The outer face of a mower's wheel wants a cover that sheds grass and looks good in sun and rain for years. It carries no load beyond knocks.

Measure outward from the tyre's inner face, on the wheel's axis. The wheel's web, on which the cover rests, is at 39. Three 4.2 mm thread-forming screws come through it from inside at 58 mm radius, 120 degrees apart, and reach to 48. A red lip of 94.2 mm inner radius surrounds the cover up to 46.3. In the middle, the wheel's M6 screw ends at 51.6 and must stay within reach. A cap closes that opening: rim 74 mm across, spigot 70 mm, two hooks 0.55 mm high whose backs slope at 45 degrees from 2.75 mm under the rim, and a bottom 4 mm below it. It must come off with a screwdriver. Nothing of the cover may stand beyond 62. Two per mower, 40,000 a year.

ASA keeps its colour in sun, and moulding gives the shape in one step at 2.8 mm wall, and nearly 4 mm in the flanks of the spokes.

The face is a shallow dish at 42, so most of the cover stays behind the edge of the tyre. But screws that reach to 48 need depth. Three hollow spokes therefore rise over them, and their bosses, about 9 mm across with feet of 7.6 mm, stand on the web. The spokes run up to a central nave at 59. From there the cap's bottom lies at 55 and clears the wheel's screw by 3.4 mm.

The nave has an opening of 70.2 mm. Its wall of 2.8 mm is what the cap's hooks snap behind. A notch 8 mm wide and 1.2 mm deep lets a screwdriver under the cap's rim.

The outer edge has 93.8 mm radius, 0.4 mm inside the red lip. One flat on it takes the gate, set back so that its mark can't touch the lip.

The part in build123d (millimetres):

```python
"""Wheel cover."""

import math
from build123d import *

DRAFT = 1
PIN_DRAFT = 0.55
RIM_DRAFT = 5
CAST_DRAFT = 2
INSIDE = 0.5
RIB_ROOT = 0.25
GATE_FLAT = 0.4  # by which the gated edge stands back, to keep the gate's mark off the wheel's lip
PILOT = 3.4
BOSS = 8.6
WHEEL_W = 46
RING_R, RING_W = 95.4, 2.4
WEB_Z = 39
DISH_R, DISH_Z, NAVE_FOOT_R, NAVE_R, NAVE_Z, COVER_WALL = 85, 42, 48, 39.5, 59, 2.8
SPOKES, SPOKE_TIP_R, SPOKE_TIP_Z, SPOKE_TIP_W, SPOKE_ROOT_W, SPOKE_FLANK = 3, 80, 48, 25, 38, 4
CAP_R = 37
CAP_SPIGOT_R = 35
PRY_NOTCH = (8, 1.2)
COVER_SCREW_R = 58


def slope(degrees):
    return math.tan(math.radians(degrees))


def oblong(length, width, radius, x=0, y=0):
    return [(x + i * length / 2, y + j * width / 2, radius) for i, j in ((1, 1), (-1, 1), (-1, -1), (1, -1))]


def polar(radius, angle):
    return radius * math.cos(math.radians(angle)), radius * math.sin(math.radians(angle))


def outline(corners, z=0, grow=0, least=0.5):
    """A closed line through corners (x, y, radius), anticlockwise, set outward by grow."""
    points, ends = [Vector(x, y, z) for x, y, _ in corners], []
    for i, point in enumerate(points):
        a, b = (point - points[i - 1]).normalized(), (points[(i + 1) % len(points)] - point).normalized()
        turn = math.atan2(a.cross(b).Z, a.dot(b))
        out = Vector(a.Y + b.Y, -a.X - b.X).normalized()
        point += out * (grow / math.cos(turn / 2))
        radius = corners[i][2] and max(corners[i][2] + math.copysign(1, turn) * grow, min(least, corners[i][2]))
        run = radius * math.tan(abs(turn) / 2)
        ends.append((point - a * run, point - out * math.copysign(radius / math.cos(turn / 2) - radius, turn), point + b * run))
    edges = []
    for i, arc in enumerate(ends):
        if corners[i][2]:
            edges.append(Edge.make_three_point_arc(*arc))
        edges.append(Edge.make_line(arc[2], ends[(i + 1) % len(ends)][0]))
    return Wire(edges)


def stack(corners, *levels):
    """A solid through an outline at levels (z, grow)."""
    return Solid.make_loft([outline(corners, z, grow) for z, grow in levels], ruled=True)


def drafted(corners, root, tip, draft=DRAFT, grow=0):
    """A solid that has the outline at its tip and widens toward its root."""
    return stack(corners, (root, grow + abs(tip - root) * slope(draft)), (tip, grow))


def turned(*profile):
    """A solid of revolution about z through points (r, z)."""
    return Solid.revolve(Face(Wire.make_polygon([(r, 0, z) for r, z in profile])), 360, Axis.Z)


def post(d, root, tip, x=0, y=0, draft=DRAFT):
    """A round boss, or the room for a core pin: d across at its tip."""
    return Pos(x, y) * turned((0, root), (d / 2 + abs(tip - root) * slope(draft), root), (d / 2, tip), (0, tip))


def bore(d, z0, z1, x=0, y=0):
    return Solid.make_cylinder(d / 2, abs(z1 - z0), Plane((x, y, min(z0, z1))))


def pilot(d, mouth, end, x=0, y=0):
    """The room of a core pin for a screw: d across at the mouth, and a little narrower further in."""
    over = math.copysign(1, mouth - end)
    return post(d - 2 * abs(end - mouth) * slope(PIN_DRAFT), mouth + over, end, x, y, PIN_DRAFT)


def cover_screws():
    return [polar(COVER_SCREW_R, 360 * i / SPOKES) for i in range(SPOKES)]


def spoke(inset):
    """A spoke along +x with sloping flanks; inset gives the room inside it."""
    def section(r, top, width):
        foot, half = DISH_Z - COVER_WALL - 1 if inset else DISH_Z - 1, width / 2 - inset
        flank = SPOKE_FLANK * (top - inset - foot) / (NAVE_Z - DISH_Z) + 1
        return Wire.make_polygon([(r + flank, -half - flank, foot), (r + flank, half + flank, foot), (r, half, top - inset), (r, -half, top - inset)])

    return Solid.make_loft([section(NAVE_R - 9, NAVE_Z + 1, SPOKE_ROOT_W + 2), section(SPOKE_TIP_R - inset, SPOKE_TIP_Z, SPOKE_TIP_W)], ruled=True)


edge, under, ledge, inside = RING_R - RING_W / 2 - 0.4, DISH_Z - COVER_WALL, NAVE_Z - COVER_WALL, INSIDE * COVER_WALL
hollow = spoke(COVER_WALL)
hollow = hollow.fillet(inside, [e for e in hollow.edges() if e.center().X > NAVE_R and e.center().Z > under])
with BuildPart() as room:
    add(turned((0, under - 1), (NAVE_FOOT_R - 1.2, under - 1), (NAVE_R - 1.7, ledge), (0, ledge)))
    with PolarLocations(0, SPOKES):
        add(hollow.split(Plane.XY.offset(ledge), Keep.BOTTOM))
    add([post(BOSS, ledge, under - 2, x, y) for x, y in cover_screws()], mode=Mode.SUBTRACT)
    fillet([e for e in room.edges(Select.NEW) if e.center().Z > DISH_Z], RIB_ROOT * COVER_WALL)
with BuildPart() as cover:
    add(turned((0, under), (DISH_R + 0.8, under), (edge, WHEEL_W - 2.8), (edge - 0.1, WHEEL_W), (DISH_R, DISH_Z), (NAVE_FOOT_R, DISH_Z), (NAVE_R, NAVE_Z), (0, NAVE_Z)))
    with PolarLocations(0, SPOKES):
        add(spoke(0).split(Plane.XY.offset(NAVE_Z), Keep.BOTTOM))
    dish = cover.faces().filter_by(Plane.XY).filter_by_position(Axis.Z, DISH_Z - 0.1, DISH_Z + 0.1)[0]
    fillet(dish.inner_wires()[0].edges(), inside)  # at the foot of nave and spokes
    add(room.part, mode=Mode.SUBTRACT)
    add(drafted(oblong(4, edge, 0, edge - GATE_FLAT + 2), WHEEL_W + 1, under + 3, CAST_DRAFT), mode=Mode.SUBTRACT)
    add([post(BOSS - 1, under + 1, WEB_Z, x, y) for x, y in cover_screws()])
    add([bore(2 * CAP_SPIGOT_R + 0.2, ledge - 1, NAVE_Z + 1), *(pilot(PILOT, WEB_Z, WEB_Z + 12, x, y) for x, y in cover_screws())], mode=Mode.SUBTRACT)
    add(drafted(oblong(12, PRY_NOTCH[0], 0, -CAP_R), NAVE_Z + 1, NAVE_Z - PRY_NOTCH[1], RIM_DRAFT), mode=Mode.SUBTRACT)  # takes a screwdriver under the cap, and the mark of its gate

result = cover.part
```
